A toothed belt drives each wheel of a small robot base, but the bought wheel has no place for a pulley. Design the driven pulley. Axial distances run outward from the drive's mounting plate.

- Belt: GT3, 3 mm pitch, 6 mm wide, at 8.5 to 14.5 mm. The reduction needs 72 teeth. The motor's pulley guides the belt's outboard edge only.
- Its own 608 bearing (22 × 7 mm) sits on the axle at 8.5 to 15.5 mm. A 12 mm spacer follows it.
- An axle flange, 19 mm in diameter, ends at 4.5 mm.
- The wheel's hub starts at 20 mm; beyond 33.5 mm radius the tyre stands 0.5 mm proud.
- The wheel can be driven only through pockets between its twelve spokes, from 13.5 to 30.5 mm radius. The spokes are 2.4 mm thick.
- Torque: 4.2 N m if the wheel jams.
- 20 a year; no moulds.

Twenty a year do not pay for a mould, so the pulley is milled from acetal, which is light and cuts cleanly. The grooves are drilled in an oversize rim and then opened, and the bearing seat is bored true to them.

The rim is 68.0 mm over the teeth. Its one flange, 71 mm across, is inboard, because the motor's pulley guides the other edge; the belt slides on from the open side. An outboard shoulder of 64 mm passes inside the proud tyre.

The bearing is pressed into a 21.92 mm seat from inboard, up to a ledge with a 19 mm hole. The ledge holds the outer ring and leaves the spacer free. The whole is 14.8 mm long and stops 0.2 mm short of the hub.

Four holes at 20.5 mm radius, 4.9 mm wide and 11.5 mm deep, take pressed 5 mm steel pegs that reach into the spoke pockets. The pockets are 8.2 mm wide there, so each peg wears a 9 mm rubber cap, which takes up the play and spreads the load over all four. A jam loads each with 4.2 / (4 × 0.0205) = 51 N.

The model, in CadQuery:

```python
"""Wheel pulley, with z outward from its inboard face, which lies 5 mm out from the mounting plate.

WHEEL_X and PULLEY_BEARING_X run from the robot's middle, 133.5 mm inboard of the plate's outer face.
"""

from math import pi
import cadquery as cq

WHEEL_X = 153.5
SPOKES = 12
BEARING_D = 22
BEARING_W = 7
SEAT_D = BEARING_D - 0.08  # the acetal grips the bearing's outer ring
EDGE_BREAK = 0.3
PULLEY_BEARING_X = 142  # inboard face of the pulley's own 608, under the belt
BELT_PITCH, PITCH_LINE, GROOVE_D, GROOVE_DEPTH = 3, 0.38, 2, 1.2
LARGE_TEETH = 72
RELIEF_CUT_D, RELIEF_CUT_OUT = 3, 0.9  # eases the tips of the teeth
LARGE_FLANGE_D, LARGE_FLANGE_T, LARGE_FACE, LARGE_SHOULDER_D, LARGE_SHOULDER_L = 71, 1.5, 12.5, 64, 0.8
LARGE_BORE, LARGE_PLAY = 19, 0.2  # the pulley is caught between its bearing and the wheel
PEGS = 4
PEG_R = 20.5
PEG_HOLE_D = 4.9
PEG_SEAT = 11.5
LARGE_D = LARGE_TEETH * BELT_PITCH / pi - 2 * PITCH_LINE
LARGE_L = LARGE_FLANGE_T + LARGE_FACE + LARGE_SHOULDER_L
LARGE_X = WHEEL_X - LARGE_PLAY - LARGE_L
LARGE_SEAT_L = PULLEY_BEARING_X + BEARING_W - LARGE_X
PEG_ANGLE = 180 / SPOKES


def groove_radius(tip_d):
    """The circle on which a pulley's round grooves lie."""
    return tip_d / 2 - GROOVE_DEPTH + GROOVE_D / 2


def toothed(tip_d, teeth):
    """A pulley's section: round grooves with eased mouths."""
    return (
        cq.Sketch()
        .circle(tip_d / 2)
        .parray(groove_radius(tip_d), 0, 360, teeth)
        .circle(GROOVE_D / 2, mode="s")
        .reset()
        .parray(tip_d / 2 + RELIEF_CUT_OUT, 0, 360, teeth)
        .circle(RELIEF_CUT_D / 2, mode="s")
        .reset()
    )


teeth = (
    cq.Workplane("XY", origin=(0, 0, LARGE_FLANGE_T))
    .placeSketch(toothed(LARGE_D, LARGE_TEETH))
    .extrude(LARGE_FACE)
)
shoulder = cq.Workplane("XY").circle(LARGE_SHOULDER_D / 2).extrude(LARGE_L)

result = (
    cq.Workplane("XY")
    .circle(LARGE_FLANGE_D / 2)
    .extrude(LARGE_FLANGE_T)
    .union(teeth)
    .union(shoulder)
    .faces("<Z")
    .workplane(origin=(0, 0, 0))
    .cboreHole(LARGE_BORE, SEAT_D, LARGE_SEAT_L)  # 608 seat
    .faces("<Z")
    .edges(cq.selectors.RadiusNthSelector(0))
    .chamfer(EDGE_BREAK)
    .faces(">Z")
    .workplane(origin=(0, 0, LARGE_L))
    .polarArray(PEG_R, PEG_ANGLE, 360, PEGS)
    .cskHole(PEG_HOLE_D, PEG_HOLE_D + 2 * EDGE_BREAK, 90, PEG_SEAT)
)
```
